Five million a year are needed of this upper housing half, through which a syringe feeds a disposable filter. Heights are above the land that the membrane lies on.

- Syringe: ISO 80369-7 Luer lock; cone 6%, 3.925 to 3.990 mm at the tip; collar thread 8.0 mm, crests 7.0 mm, two starts. Pull 35 N.
- Membrane: 25 mm across, 0.12 mm thick, open over 22 mm, heat-sealed from 22.1 to 23.1 mm diameter. It needs a second seal outside that.
- Lower half, polypropylene: wall 25.4 mm across with 1° draft, ramping out at 1.4 to 1.6 mm; guide ribs 26.17 mm across; stop ledge at 2.0 mm, from 26.8 to 27.6 mm diameter; rim top at 2.4 mm. The joint is permanent and tight.
- Pressure: 3 bar; no burst under 9 bar (456 N on the joint).
- 4 to 50 °C, water, ethanol wipes, 25 kGy gamma.

Welding to the lower half calls for the same plastic, here a gamma-stable medical polypropylene, injection moulded. The lugs are undercut, so two slides form the hub.

A solid plug, 26.0 to 26.1 mm across, passes the guide ribs and overlaps the wall by 0.3 mm a side, which melts. The flange lands on the ledge. A bead on a 23.8 mm circle then stands 0.08 mm above the land and squeezes the membrane by a third. The flange ends 0.2 mm above the rim, so the horn touches only this part.

The panel is 2.1 mm thick at its shoulder: 19 MPa at 9 bar (0.75 p a²/t²). At its edge about 1.6 mm is left, near yield, so burst must be tested. Sixteen ribs stop 0.3 mm above the membrane and limit its lift.

The 6.7 mm hub clears the collar's crests. Its two lugs, 7.78 mm across, carry 35 N at about 6 MPa of shear.

The model, in CadQuery:

```python
"""Inlet half."""

from math import hypot, radians, tan
import cadquery as cq

DRAFT = tan(radians(1))
LUER_TAPER = 0.06  # ISO 80369-7, on the diameter
EDGE_R = 0.2
CORNER_R = 0.4
ROOT_R = 0.15  # at the ribs and in the joint
MEMBRANE_D = 25
MEMBRANE_T = 0.12
SEAT_D = MEMBRANE_D + 0.4
OPEN_D = 22  # 3.8 cm2, for about 75 to 90 ml of water a minute at 0.7 bar
BEAD_D = 23.8
BEAD_W = 0.6
BEAD_H = 0.15
PINCH = 0.04  # a third of the membrane, set by the stop; at 3 bar the bead lifts by less
RIM_D = 30
RIM_TOP = 2.4  # over the land
SEAM_D = 27.6
FLANGE_D = SEAM_D - 0.2
FLANGE_T = 0.6
FLANGE_PROUD = 0.2  # keeps the welding horn off the rim
GATE_FLAT = 0.25  # on the flange's edge: room for the gate's stub
SHEAR = 0.3  # interference on each side, which melts
PLUG_Z = 0.5  # under it, the lower flash trap takes the melt, which pots the membrane's edge
LEAD_IN = 0.1
PANEL_T = 2.1  # at the shoulder
PANEL_T_HUB = 2.4
PANEL_STEP = 0.6
PANEL_SLOPE = tan(radians(4))
SHOULDER_W = 0.8
SHOULDER_R = 1.5
RIBS = 8  # long ones, and as many short ones between them
RIB_W = 0.5
RIB_ANGLE = 12  # from a lug to the next long rib
LONG_RIB_R = 2.6
SHORT_RIB_R = 5.3
RIB_GAP = 0.3  # over the membrane
HUB_D = 6.7
HUB_H = 8  # above the rim
HUB_ROOT_R = 0.8
MOUTH_D = 4.29
LUG_SPAN = 7.78
LUG_W = 3.3
LUG_CREST = 0.5
LUG_LEAD_IN = 0.15
LUG_FLANK = tan(radians(25))
FLANGE_TOP = RIM_TOP + FLANGE_PROUD
STOP_Z = FLANGE_TOP - FLANGE_T
HUB_TOP = RIM_TOP + HUB_H
SHOULDER_Z = FLANGE_TOP + PANEL_STEP
HUB_ROOT_Z = SHOULDER_Z + ((OPEN_D - HUB_D) / 2 - SHOULDER_W) * PANEL_SLOPE
THROAT_Z = HUB_ROOT_Z - PANEL_T_HUB


def seat_wall(z, beyond=0):
    """The point at this height on the seat's drafted wall, or so far beyond it."""
    return SEAT_D / 2 + z * DRAFT + beyond, z


def at_rib_root(edge):
    """Whether a rib meets the chamber's wall or ceiling at this edge."""
    x, y, z = edge.Center().toTuple()
    r = hypot(x, y)
    by_wall = OPEN_D / 2 - 1 < r < OPEN_D / 2
    if edge.geomType() == "LINE":
        return False
    if edge.geomType() == "CIRCLE":  # under the rib's end
        return by_wall and abs(z - rib_z) < 0.001
    return r < OPEN_D / 2 and z < STOP_Z and (by_wall or z > cove[1])


bead_z = MEMBRANE_T - PINCH
rib_z = MEMBRANE_T + RIB_GAP
crest_z = HUB_TOP - EDGE_R - LUG_LEAD_IN
lug_rise = (LUG_SPAN - HUB_D) / 2 + EDGE_R
mouth, brim, root = (MOUTH_D / 2, HUB_TOP), (HUB_D / 2, HUB_TOP), (HUB_D / 2, HUB_ROOT_Z)
shoulder, foot = (OPEN_D / 2 - SHOULDER_W, SHOULDER_Z), (OPEN_D / 2, FLANGE_TOP)
cove, bead = (OPEN_D / 2 - CORNER_R, SHOULDER_Z - PANEL_T), ((BEAD_D + BEAD_W) / 2, bead_z)
trap = ((BEAD_D + BEAD_W) / 2 + PLUG_Z * DRAFT, PLUG_Z)
plug_tip, plug_root = seat_wall(PLUG_Z, SHEAR), seat_wall(STOP_Z, SHEAR)

# Two lugs: a ring with a thread's flank, cut to their width
lugs = (
    cq.Workplane("XZ")
    .polyline([
        (LUG_SPAN / 2, crest_z - LUG_CREST), (LUG_SPAN / 2, crest_z),
        (LUG_SPAN / 2 - lug_rise, crest_z + LUG_LEAD_IN),
        (LUG_SPAN / 2 - lug_rise, crest_z - LUG_CREST - lug_rise * LUG_FLANK),
    ])
    .close()
    .revolve(360, (0, 0), (0, 1))
    .intersect(cq.Workplane("XY", origin=(0, 0, HUB_TOP)).box(RIM_D, LUG_W, HUB_H))
)

# Hub, panel, plug and flange
section = cq.Sketch().polygon([
    mouth, ((MOUTH_D - LUER_TAPER * (HUB_TOP - THROAT_Z)) / 2, THROAT_Z),  # Luer cone
    cove, (OPEN_D / 2, bead_z + BEAD_H),  # chamber
    ((BEAD_D - BEAD_W) / 2, bead_z), bead,  # bevel and bead
    trap, plug_tip, plug_root,  # lower flash trap and plug
    (FLANGE_D / 2 - FLANGE_T * DRAFT, STOP_Z),  # lands on the stop
    (FLANGE_D / 2, FLANGE_TOP), foot,  # face for the welding horn
    shoulder, root, brim,
    mouth,
])
section.vertices(cq.selectors.NearestToPointSelector((*plug_tip, 0))).chamfer(LEAD_IN).reset()
for corner, radius in (
    (bead, ROOT_R), (plug_root, ROOT_R),
    (mouth, EDGE_R), (brim, EDGE_R), (trap, EDGE_R),
    (cove, CORNER_R),
    (root, HUB_ROOT_R),
    (shoulder, SHOULDER_R),
):
    section.vertices(cq.selectors.NearestToPointSelector((*corner, 0))).fillet(radius).reset()
inlet = cq.Workplane("XZ").placeSketch(section).revolve(360, (0, 0), (0, 1)).union(lugs)

# Ribs in the chamber, long and short in turn
for start, angle in (LONG_RIB_R, RIB_ANGLE), (SHORT_RIB_R, RIB_ANGLE + 180 / RIBS):
    inlet = inlet.union(
        cq.Workplane("XY", origin=(0, 0, rib_z))
        .polarArray((start + BEAD_D / 2) / 2, angle, 360, RIBS)
        .slot2D(BEAD_D / 2 - start, RIB_W)
        .extrude(STOP_Z - rib_z, taper=-1)
    )
inlet = inlet.edges().filter(at_rib_root).fillet(ROOT_R)

# Flat for the gate, clear of the weld
gate_plane = cq.Plane((0, GATE_FLAT - FLANGE_D / 2, FLANGE_TOP), (1, 0, 0), (0, -1, -DRAFT))
inlet = inlet.cut(cq.Workplane(gate_plane).rect(RIM_D, RIM_D).extrude(1))

result = inlet
```
